We need the left side wall of a bench washer's housing, 200 a year. Coordinates are (y,z) in mm: y back from the machine's front face, z up from the bench.

It stands on the base at z=22, behind a front wall ending at y=20, ahead of a rear panel at y=296. The cover's underside rises at 24° from (20,138.1) to z=215, then runs level. All fixings lie in the wall's middle plane: M4 from below at y=50/160/260, 4 mm dowels standing up 5 at y=80/220, M4 from the front at z=33, from the rear at z=45/195, and from the cover at (55.2,153.8), square to the slope, and (232,215).

Four hose fittings with 10 mm of M12x1 thread enter at (84,119), (193,119), (233,119) and (225,150). A 1.5 mm partition, front face y=247, slides in from above, reaches 2.5 into the inner face from z=30 up, and is sealed over the full height. Expect salt buffer.

The fittings carry 10 mm of thread, so the wall is 10 mm thick and tapped M12x1 right through; no nuts are needed inside. PVC stands the buffer and takes these threads, and milling from plate gives the sloped outline and the ports together.

The same thickness leaves 3 mm of plastic on each side of the M4 threads in the edges. Those from below are 16 mm deep, the others 12 mm. The dowel holes are 4.03 mm, a slip fit, and 7 mm deep, so the wall drops onto its pins.

The partition enters a groove 2.5 mm wide and 3 mm deep. That leaves 0.5 mm on each side of the sheet for silicone.

Three pockets in the inner face, 7 mm deep, leave 3 mm of wall and save about 0.16 kg. They keep clear of ports, edge threads and groove.

CAD program (FreeCAD, mm):

```python
"""Left wall, lying flat: x and y are the machine's y and z. z = 0 is the wall's middle plane, and the inner face lies at z = +5."""

import math
import FreeCAD as App
import Part
from FreeCAD import Vector

PITCH = {3: 0.5, 4: 0.7, 6: 1, 10: 1, 12: 1}  # ISO 261; M10 and M12 are fine
DRILL_POINT = 0.3  # length of a 118 degree point, in diameters
SLIP = 0.03
LEAD_IN = 0.5
DEPTH = 298
HEIGHT = 217
FOOT_H, BASE_T = 6, 16
DECK = FOOT_H + BASE_T
SHEET = 2
THIN_SHEET = 1.5
WALL_T = 20
SIDE_T = 10
INSIDE_BACK = DEPTH - SHEET
SLOPE = 24
NOSE_Y = 16
NOSE_Z = 138.5
SIN, COS, TAN = (f(math.radians(SLOPE)) for f in (math.sin, math.cos, math.tan))
COVER_SCREW_UP, COVER_SCREW_Y = 42, 232
SIDE_SCREW_Y, SIDE_DOWEL_Y = (50, 160, 260), (80, 220)
REAR_SCREW_Z = (45, 195)
DOWEL_D = 4
DOWEL_OUT = 5
DOWEL_SLIP_DEEP = DOWEL_OUT + 2
FRONT_SCREW_Z = 33
SIDE_POCKETS, SIDE_POCKET_DEEP = [(44, 236, 46, 102), (128, 196, 134, 178), (256, 274, 56, 184)], 7
SPLASH_Y = 247
SPLASH_GROOVE = (2.5, 3)
PORT_Z = 119
PORT_THREAD = 12
RINSE_PORT_Y, WASH_PORT_Y = (113 + 40 * k for k in (2, 3))
KNOB_Y = 218
SUCTION_PORT, WASTE_PORT, SUPPLY_PORT, GAUGE_PORT = (84, PORT_Z), (WASH_PORT_Y, PORT_Z), (KNOB_Y + 7, 150), (RINSE_PORT_Y, PORT_Z)
LEFT_PORTS = [SUCTION_PORT, WASTE_PORT, SUPPLY_PORT, GAUGE_PORT]


def rect(x0, x1, y0, y1, r=0):
    """The corners of a rectangle, each with its radius."""
    return [(x0, y0, r), (x1, y0, r), (x1, y1, r), (x0, y1, r)]


def outline(corners, z):
    """A face at the level z from corners (x, y, radius)."""
    points = [Vector(x, y, z) for x, y, r in corners]
    edges, ends = [], []
    for i, p in enumerate(points):
        r = corners[i][2]
        if not r:
            ends.append((p, p, None))
            continue
        u = (points[i - 1] - p).normalize()
        v = (points[(i + 1) % len(points)] - p).normalize()
        half = u.getAngle(v) / 2
        start, end = p + u * (r / math.tan(half)), p + v * (r / math.tan(half))
        middle = p + (u + v).normalize() * (r / math.sin(half) - r)
        ends.append((start, end, Part.Arc(start, middle, end).toShape()))
    for i, (start, end, arc) in enumerate(ends):
        edges.append(Part.LineSegment(ends[i - 1][1], start).toShape())
        if arc:
            edges.append(arc)
    return Part.Face(Part.Wire(edges))


def pocket(corners, z, depth):
    """The tool that sinks an outline from the level z."""
    return outline(corners, z - depth).extrude(Vector(0, 0, depth))


def seat(d, depth, mouth, out):
    """A drilled or reamed hole with a lead-in, for a pin, magnet or pilot."""
    down = out * -1
    lead = Part.makeCone(d / 2 + LEAD_IN, d / 2, LEAD_IN, mouth, down)
    hole = Part.makeCylinder(d / 2, depth - LEAD_IN, mouth + down * LEAD_IN, down)
    point = Part.makeCone(d / 2, 0, DRILL_POINT * d, mouth + down * depth, down)
    return lead.fuse(hole).fuse(point)


def tap_drill(d, depth):
    """Diameter and depth of the hole under a blind thread."""
    return round(d - PITCH[d], 2), depth + 3 * PITCH[d]


def tapped(d, depth, mouth, out):
    """A blind thread at its major diameter, and the drilled hole below it."""
    core, deep = tap_drill(d, depth)
    down = out * -1
    thread = Part.makeCylinder(d / 2, depth, mouth, down)
    hole = Part.makeCylinder(core / 2, deep - depth, mouth + down * depth, down)
    point = Part.makeCone(core / 2, 0, DRILL_POINT * core, mouth + down * deep, down)
    return thread.fuse(hole).fuse(point)


THREAD_DEEP = {3: 9, 4: 16}  # blind threads in PVC
SHORT_THREAD = 10
UNDER_NOSE = NOSE_Z - SHEET / COS
SIDE_OUTLINE = [(WALL_T, DECK, 0), (INSIDE_BACK, DECK, 0), (INSIDE_BACK, HEIGHT - SHEET, 0),
                (NOSE_Y + (HEIGHT - SHEET - UNDER_NOSE) / TAN, HEIGHT - SHEET, 6), (WALL_T, UNDER_NOSE + (WALL_T - NOSE_Y) * TAN, 0)]
SIDE_GROOVE = rect(SPLASH_Y + (THIN_SHEET - SPLASH_GROOVE[0]) / 2, SPLASH_Y + (THIN_SHEET + SPLASH_GROOVE[0]) / 2, DECK - 3, HEIGHT + 1)
SIDE_HOLLOWS = [rect(*hollow, 6) for hollow in SIDE_POCKETS]
SLOPE_SCREW = (NOSE_Y + COVER_SCREW_UP * COS + SHEET * SIN, NOSE_Z + COVER_SCREW_UP * SIN - SHEET * COS)
SIDE_THREADS = ([((y, DECK), (0, -1), THREAD_DEEP[4]) for y in SIDE_SCREW_Y] + [((WALL_T, FRONT_SCREW_Z), (-1, 0), 12)]
                + [((INSIDE_BACK, z), (1, 0), SHORT_THREAD + 2) for z in REAR_SCREW_Z]
                + [(SLOPE_SCREW, (-SIN, COS), SHORT_THREAD + 2), ((COVER_SCREW_Y, HEIGHT - SHEET), (0, 1), SHORT_THREAD + 2)])  # M4 in the edges: mouth, way out, depth

wall = outline(SIDE_OUTLINE, -SIDE_T / 2).extrude(Vector(0, 0, SIDE_T))
for hollow in SIDE_HOLLOWS:
    wall = wall.cut(pocket(hollow, SIDE_T / 2, SIDE_POCKET_DEEP))
wall = wall.cut(pocket(SIDE_GROOVE, SIDE_T / 2, SPLASH_GROOVE[1]))
for x, y in LEFT_PORTS:
    wall = wall.cut(Part.makeCylinder(PORT_THREAD / 2, SIDE_T + 2, Vector(x, y, -SIDE_T / 2 - 1)))
for mouth, out, depth in SIDE_THREADS:
    wall = wall.cut(tapped(4, depth, Vector(*mouth, 0), Vector(*out, 0)))
for y in SIDE_DOWEL_Y:
    wall = wall.cut(seat(DOWEL_D + SLIP, DOWEL_SLIP_DEEP, Vector(y, DECK, 0), Vector(0, -1, 0)))

result = wall
Part.show(result)
```
